A vacuum gripper hangs from a robot's tool face by this adapter, which may add up to 8 mm of length. Measured from the tool axis, the face has four M6 threads at 45°, 135°, 225° and 315° and a 6 mm pin hole at 90°, all on a 50 mm circle, with a central recess 31.5 mm wide and 6 mm deep; the gripper's cover below has a flat top of about 88.5 x 94.5 mm, its long side toward 90°, and is held by four long M5 screws at ±37 and ±40 mm, driven from above past the 90 mm wide wrist. Gripper and carton weigh 124 N, doubled for acceleration, and 4,000 adapters are wanted a year for indoor use.

The two screw patterns do not overlap, so one flat plate can carry both. The M6 screws go up into the robot from below, countersunk so that the gripper's cover lies flat against the plate. The M5 screws come down from above. They stand 54.5 mm from the axis, so their heads clear the wrist and the gripper comes off without disturbing the adapter.

I mill it from 10 mm 6061-T6 down to a 6 mm plate, 88 x 94 mm to match the cover. The countersinks leave 2.6 mm under the M6 heads. With 250 N shared by four corners, bending between the two screw patterns is only about 10 MPa.

A spigot 3 mm high centres the plate. It is 31.38 mm across, 0.12 mm under the recess, so that spigot and pin can enter together. The pin, pressed into a reamed hole, fixes the angle. Powder coating finishes it, but the spigot, the pin hole, the countersinks and the 63 mm circle that bears on the tool face are masked. A coat of 0.06 to 0.1 mm a side would make the spigot 31.50 to 31.58 mm across, too big for the recess.

The part in CadQuery (millimetres):

```python
"""Flange adapter."""

import cadquery as cq

CLEARANCE = {2: 2.4, 3: 3.4, 4: 4.5, 5: 5.5, 6: 6.6, 8: 8.5, 12: 13.5}
SUNK_HEAD = 2.24  # ISO 10642, in diameters
TOOL_CIRCLE = 50
TOOL_RECESS = 31.5
TOOL_SCREW = 6
TOOL_PIN = 6
UNIT_WIDTH, UNIT_LENGTH, UNIT_CORNER = 90, 96, 8
ADAPTER = 6
ADAPTER_PLAY = 0.12  # of its spigot, so that spigot and pin enter the tool flange together
UNIT_SCREWS = (74, 80)

# plate and spigot
adapter = (
    cq.Workplane("XY", origin=(0, 0, -ADAPTER))
    .box(UNIT_WIDTH - 2, UNIT_LENGTH - 2, ADAPTER, centered=(True, True, False))
    .edges("|Z")
    .fillet(UNIT_CORNER - 1)
    .faces(">Z")
    .workplane()
    .circle((TOOL_RECESS - ADAPTER_PLAY) / 2)
    .extrude(3)
    .faces(">Z")
    .edges()
    .chamfer(0.4)
)

# tool flange screws, sunk from below
adapter = (
    adapter.faces("<Z")
    .workplane()
    .polarArray(TOOL_CIRCLE / 2, 45, 360, 4)
    .cskHole(CLEARANCE[TOOL_SCREW], SUNK_HEAD * TOOL_SCREW, 90)
)

# tool flange pin
adapter = adapter.faces(">Z").workplane().pushPoints([(0, TOOL_CIRCLE / 2)]).hole(TOOL_PIN)

# unit screws
adapter = adapter.faces(">Z").workplane().rarray(*UNIT_SCREWS, 2, 2).hole(CLEARANCE[5])

result = adapter
```
